- Joins a touch screen's sheet hood to its post, and lets the screen tilt a few degrees.
- Datum: the pivot; y runs down the hood's back, z toward the hood.
- The hood's back is 1.5 mm steel at z = 20, from y = -110 to 118 and 215 mm wide. The yoke may be fixed to it permanently.
- Four screw heads on that back leave 67 mm free between them.
- The post's head is 50 mm wide over two flat cheeks. Each has an M5 thread at the pivot and another at y = 76, where a knob clamps.
- A hand may press the hood's upper edge with 100 N.
- Needed: 50 a year.

With the pivot near the middle of the hood, a press on the upper edge bends its thin back: 100 N x 110 mm = 11 N m. So I let the bracket double as a rib. It is a U of 2 mm DC01 sheet, 50 mm inside and 54 outside, which passes between the screw heads with 6 mm to spare on each side. Its web is welded to the hood from y = -105.5 to 90, almost the full height. At the pivot, less its two holes, the U has a section modulus of about 950 mm³, so the press causes some 12 MPa.

The legs are 33 mm deep round pivot and clamp. Above the pivot they taper to 16, since the bending fades toward the edge.

The pivot hole is Ø5.5. At the clamp a slot 15 x 6.5 mm lets the M5 stud move 5 mm either way, which at 76 mm is nearly 4° of tilt. Two bends and one weld finish it.

CAD program (CadQuery, mm):

```python
"""Screen yoke. About the pivot: y runs down the slope, z toward the screen. Its web is welded to the hood, and runs up its back as a rib."""

import cadquery as cq

CLEAR = {2.5: 2.9, 3: 3.4, 4: 4.5, 5: 5.5, 6: 6.6, 8: 9, 10: 11}
TUBE = 40
HEAD_T = 5
YOKE_T = 2
HOOD = (215, 228, 82)
HOOD_T = 1.5
SCREEN_CLAMP = 76
YOKE_RISE = 20

HEAD_X = TUBE / 2 + HEAD_T  # outside of the cheeks
HOOD_SHIFT = 4

t, x = YOKE_T, HEAD_X + YOKE_T / 2
low, high = SCREEN_CLAMP + 14, HOOD_SHIFT - HOOD[1] / 2 + 3 * HOOD_T


def block(width, top, r):
    """A block as long as the yoke, from the cheeks' free edges up to top, its upper edges rounded."""
    return (
        cq.Workplane("XY", origin=(0, high, -13))
        .box(width, low - high, top + 13, centered=(True, False, False))
        .edges("|Y and >Z")
        .fillet(r)
    )


yoke = block(2 * (HEAD_X + t), YOKE_RISE, 2 * t).cut(block(2 * HEAD_X, YOKE_RISE - t, t))

side = cq.Workplane("YZ")
yoke = (
    yoke.cut(side.polyline([(high, 4), (high, -14), (-20, -14)]).close().extrude(2 * x, both=True))
    .cut(side.circle(CLEAR[5] / 2).extrude(2 * x, both=True))
    .cut(side.pushPoints([(SCREEN_CLAMP, 0)]).slot2D(15, 6.5, 90).extrude(2 * x, both=True))
)

result = yoke
```
